Five leads rise from a warm motor through a window in a 3.6 mm cast floor into the electronics above, and must not chafe on its edge. The window is 28 x 16 mm with corners of 4.5 mm, and narrows downward by 3° a side; the leads stand in a row along its middle, 5 mm apart, the centre one 3 mm thick and the others 2 mm. Their plugs are already fitted and need the whole window to pass, so it can only be closed afterwards, from above. Under the floor there is 0.7 mm of room. 4,000 windows a year.

Because the plugs go through first, the closure has to be split along the row of leads. The row is symmetrical, so both halves are the same piece turned round, and one mould makes all 8,000.

Each half is pressed in from above and must then hold itself. Its body is 0.2 mm larger than the window all round and has the same 3° taper. A lip 1.5 mm thick rests on the floor, and a bead 0.6 mm high snaps out beneath it, just inside the 0.7 mm available. The bead's flank slopes at 30°, which lets it slip through.

The lead holes are 1.8 and 2.8 mm, 0.2 mm under the leads, so they grip without a clamp. Silicone is soft enough to squeeze through by hand and keeps its spring in the motor's heat. The mould parts under the lip, where a flash line does no harm.

The model, in CadQuery:

```python
"""Lead grommet. One of two halves that close round the row of leads: a lip above the tray's floor and a bead under it"""

import cadquery as cq

AXIS_HEIGHT = 35
STOCK = 0.5  # on cast faces that are machined
SADDLE_Y = 40
LEADWAY_HALF, LEADWAY_Y, LEADWAY_R = 14, (158, 174), 4.5  # the leads pass it with their plugs on
SADDLE_Z, SADDLE_GASKET_T, SQUEEZE = AXIS_HEIGHT + SADDLE_Y, 1.5, 0.2
TRAY_Z = SADDLE_Z + SADDLE_GASKET_T * (1 - SQUEEZE)
TRAY_FLOOR = 79.3
UNDER_Z = TRAY_Z - STOCK
RISE_PITCH = 5  # five leads in a row: thermistors, U, encoder, V, W
LEAD_D = 2
ENCODER_LEAD_D = 3

GROMMET_H, GROMMET_LIP, GROMMET_TIGHT, GROMMET_BEAD = TRAY_FLOOR - UNDER_Z, 1.5, 0.2, 0.6


def leadway(out, z):
    """A level rectangle with round corners, centred on the row of leads."""
    outline = (
        cq.Sketch()
        .rect(2 * (LEADWAY_HALF + out), LEADWAY_Y[1] - LEADWAY_Y[0] + 2 * out)
        .vertices()
        .fillet(LEADWAY_R + out)
    )
    return cq.Workplane("XY", origin=(0, 0, z)).placeSketch(outline)


grommet = (
    leadway(GROMMET_TIGHT, 0).extrude(-GROMMET_H, taper=3)
    .union(leadway(GROMMET_LIP, 0).extrude(GROMMET_LIP, taper=5))
    .union(leadway(GROMMET_BEAD, -GROMMET_H).extrude(-GROMMET_BEAD, taper=30))
)

for k in range(-2, 3):
    lead = (
        cq.Workplane("XY", origin=(k * RISE_PITCH, 0, GROMMET_LIP))
        .circle(((LEAD_D if k else ENCODER_LEAD_D) - GROMMET_TIGHT) / 2)
        .extrude(-GROMMET_LIP - GROMMET_H - GROMMET_BEAD)
    )
    grommet = grommet.cut(lead)

# the half on the -Y side
half = cq.Workplane("XY").box(50, 25, 25, centered=(True, False, True)).translate((0, -25, 0))
result = grommet.intersect(half)
```
